Design the plate that joins a robot's column to its floor frame. Take the column's axis as datum, x across and y along the frame.

The column is a steel box tube, 150 × 150 × 6 mm, standing on your plate for good. Under the plate lie two steel box bearers, 80 mm wide, along x at y = ±130. Each has M8 threads at x = ±100.

Sheet decks, 3 mm thick, lie on the frame around you at the level of your underside. They leave an opening of 243 × 299 mm, but at each y end a tongue 196 mm wide, with square corners, comes in to y = ±142.

An emergency stop tilts the column with up to 850 Nm in any direction. The robot reaches 1.45 m, so stiffness counts. Indoors, dry; people walk past. One per robot, 1,000 a year.

Stiffness decides more than strength. The M8 bolts sit 55 mm outside the column's wall along y. A tilt of 850 Nm along y loads each pair with 850 / 0.26 = 3.3 kN, and a plate 240 mm wide and 15 mm thick then bends with about 20 MPa. At 10 mm it would give 3.4 times as much, and the robot's reach would magnify that. Across the frame the bolts are only 200 mm apart, and a slanted tilt is the worst: one bolt then takes √((850 / 0.52)² + (850 / 0.4)²) N = 2.7 kN, and its half of the plate, 120 mm wide, bends with about 33 MPa. S235 bears 235 MPa.

S235 welds readily to the column. The outline of 240 × 296 mm is laser cut and fits the deck opening with 1.5 mm all round. A notch 198 mm wide and 7 mm deep at each end lets the deck tongues in, with 1 mm to spare along its edges. Its corners are rounded by only 1 mm, so the gap is 1 mm at the tongues' square corners too. Rounds of 3 mm would leave 0.17 mm there, which the coating alone can fill.

The four bolt holes are drilled to 10 mm, which gives the M8 bolts 1 mm a side to take up the welded frame's errors. There is a 100 mm hole in the middle. All edges of the top and the underside are chamfered by 0.3 mm before welding, for the coating's sake and that of people who walk past. The plate is powder coated together with the column after welding.

The part in FreeCAD (millimetres):

```python
"""Foot plate."""

import FreeCAD as App
import Part
from FreeCAD import Vector

CLEARANCE = {3: 3.4, 4: 4.5, 5: 5.5, 6: 6.6, 8: 10, 12: 13.5}
BEARER_Y = 130
FOOT = (240, 296, 15)
FOOT_BOLTS = (200, 2 * BEARER_Y)
DECK_MIDDLE = 196
EDGE_BREAK = 0.3


def rounded_block(length, width, radius, y=0):
    """A block as thick as the foot, centred on (0, y), with rounded upright edges."""
    block = Part.makeBox(length, width, FOOT[2], Vector(-length / 2, y - width / 2, 0))
    return block.makeFillet(radius, [e for e in block.Edges if e.BoundBox.ZLength > FOOT[2] / 2])


part = rounded_block(FOOT[0], FOOT[1], 10)
cutters = [Part.makeCylinder(50, FOOT[2])]
for x in (-FOOT_BOLTS[0] / 2, FOOT_BOLTS[0] / 2):
    for y in (-FOOT_BOLTS[1] / 2, FOOT_BOLTS[1] / 2):
        cutters.append(Part.makeCylinder(CLEARANCE[8] / 2, FOOT[2], Vector(x, y, 0)))
for y in (-FOOT[1] / 2, FOOT[1] / 2):
    cutters.append(rounded_block(DECK_MIDDLE + 2, 14, 1, y))  # the deck's tongues have square corners
part = part.cut(cutters)

# all edges of the top and bottom faces
rims = [e for e in part.Edges if abs(e.CenterOfMass.z - FOOT[2] / 2) > FOOT[2] / 4]
part = part.makeChamfer(EDGE_BREAK, rims)

result = part
Part.show(result)
```
